In a push-in tube port, this ring separates the rubber seal from the steel teeth that grip the tube. Two go into each valve, 200,000 a year.

Take the face toward the teeth as zero. The port is 15.8 mm across down to a step at 4.88 mm. Beyond the step lies a 13.2 mm pocket with a 9.5 x 2 O-ring, which your ring must close. At 30 bar the O-ring pushes outward with 175 N.

On the zero face lies a 0.12 mm spring ring, 15.74 mm outside, with a 15 mm hole. From there 16 teeth slope inward and down at 45°, to tips 9.6 mm across and about 2.1 mm deep. They must be free to swing outward until the tips are 10.4 mm apart. The spring ring is clamped hard against you when the port is closed.

Tube of 10 ±0.1 mm comes through from the teeth's side, sometimes askew.

Closing the port presses on this ring and the O-ring pushes back, so it is a solid turned ring in brass C360 that stands firmly on the port's step.

Its length fills the 4.88 mm between step and spring ring. The outside is 15.74 mm, which drops into the port with 0.06 mm of play.

The bore is 10.3 mm. That passes the largest tube and leaves a gap of only 0.15 mm round a 10 mm tube, so the O-ring can't creep out to the teeth.

From a 14.8 mm mouth a bevel narrows to that bore over 4.3 mm, about 28° to the axis. It does two jobs: the teeth can swing open without touching it, and a tube that comes in askew is led to the middle. A land 0.47 mm wide remains outside the bevel to carry the spring ring's rim. The far outer edge is chamfered to enter the port.

The model, in build123d:

```python
"""Back-up washer. z = 0 is the face that carries the grab ring; the bevel leaves its teeth room to open, and leads the tube in."""

from build123d import *

BREAK = 0.3
PORT_DEPTH = 9
CARTRIDGE_D = 15.74  # washer, grab ring and sleeve slip into the port
SLEEVE_IN = 4
GRAB_T = 0.12
WASHER_BEVEL = [(7.4, 0), (5.15, -4.3)]
WASHER_L = PORT_DEPTH - SLEEVE_IN - GRAB_T


def turned(outline, axis=Axis.Z, mode=Mode.ADD):
    """Revolves an outline into the part that is being built."""
    with BuildSketch(Plane.XY if axis == Axis.Y else Plane.XZ, mode=Mode.PRIVATE) as section:
        Polygon(*outline, align=None)
    return revolve(section.sketch, axis, mode=mode)


with BuildPart() as washer:
    r = CARTRIDGE_D / 2
    turned([(r, 0), *WASHER_BEVEL, (WASHER_BEVEL[-1][0], -WASHER_L), (r - BREAK, -WASHER_L), (r, BREAK - WASHER_L)])

result = washer.part
```
